The limit switches and mains wiring of a valve sit on an upright aluminium plate. They need a cover that keeps fingers out and carries the supply connector. Positions are from the plate's centre, x across and y up.

- Plate: 75 × 195 mm, 4 mm thick. Its edges must be covered too.
- Four standoffs with M3 threads end 35 mm in front of the plate, at x ±30, y ±87.
- The connector has a 12 mm thread and a nut behind. It goes at x 0, y −35, where the space behind is free.
- An M4 earth stud, pressed in, at x −24, y −74. The cover must make bare-metal contact there.
- 220 V inside, so a metal cover must be earthed.
- Room: 85 mm wide, 210 mm high.
- Indoors, 5 to 40 °C, in sight of users. 300 a year.

A folded tray suits this volume, since it needs no tooling of its own. It is laser cut from 2 mm DC01 steel, folded on four sides and powder coated white.

Outside it measures 200 × 80 mm, so the plate fits inside with 0.5 mm at each edge. The depth is 41 mm: 2 for the face, 35 for the standoffs and 4 for the plate. The rim therefore ends level with the plate's back and hides its edges.

The long sides lap over the edges of the short ones, with a 0.2 mm gap, so the corners are closed without welding, except for small reliefs at the bends. The bends have a 4 mm outside radius.

The face has four 3.4 mm holes for the M3 screws, a 12.4 mm hole for the connector and a 4 mm hole for the pressed stud. The stud's seat is masked before coating, since paint there would break the earth connection.

The part in build123d (millimetres):

```python
"""Switch cover. Here x runs up and y across, from the plate's centre; the face's outside is at z = 0, and +z points to the plate."""

from build123d import *

CLEAR = {3: 3.4, 4: 4.5, 5: 5.5, 6: 6.6}
GAP = 0.2
BOX_L = 200
BOX_W = 80
BOX_H = 41
SOCKET_AT = (0, -35)
BOX_SCREWS = [(u, v) for u in (-30, 30) for v in (-87, 87)]
SOCKET_D = 12
BOX_T = 2
STUD_AT = (-24, -74)


def tray(length, width, height, t):
    """A folded box, open toward +z; its long sides lap over the edges of its ends."""
    bend = 2 * t
    with BuildPart() as p:
        for plane, span, run, lap in ((Plane.YZ, width, length, bend), (Plane.XZ, length, width, t - GAP)):
            with BuildSketch(plane):
                RectangleRounded(span, 2 * height, bend, align=(Align.CENTER, Align.MIN))
                with Locations((0, t)):
                    RectangleRounded(span - 2 * t, 2 * height, t, align=(Align.CENTER, Align.MIN), mode=Mode.SUBTRACT)
                Rectangle(span, 2 * height, mode=Mode.INTERSECT)
            extrude(amount=run / 2 - bend, both=True)
            with BuildSketch(plane), Locations((0, height)), GridLocations(span - t, 0, 2, 1):
                Rectangle(t, height - bend - t / 2, align=(Align.CENTER, Align.MAX))
            extrude(amount=run / 2 - bend + lap, both=True)
    return p.part


with BuildPart() as p:
    add(tray(BOX_L, BOX_W, BOX_H, BOX_T))
    with Locations(*[(v, u) for u, v in BOX_SCREWS]):
        Hole(CLEAR[3] / 2)
    with Locations(SOCKET_AT[::-1]):
        Hole(SOCKET_D / 2 + GAP)
    with Locations(STUD_AT[::-1]):
        Hole(4 / 2)

result = p.part
```
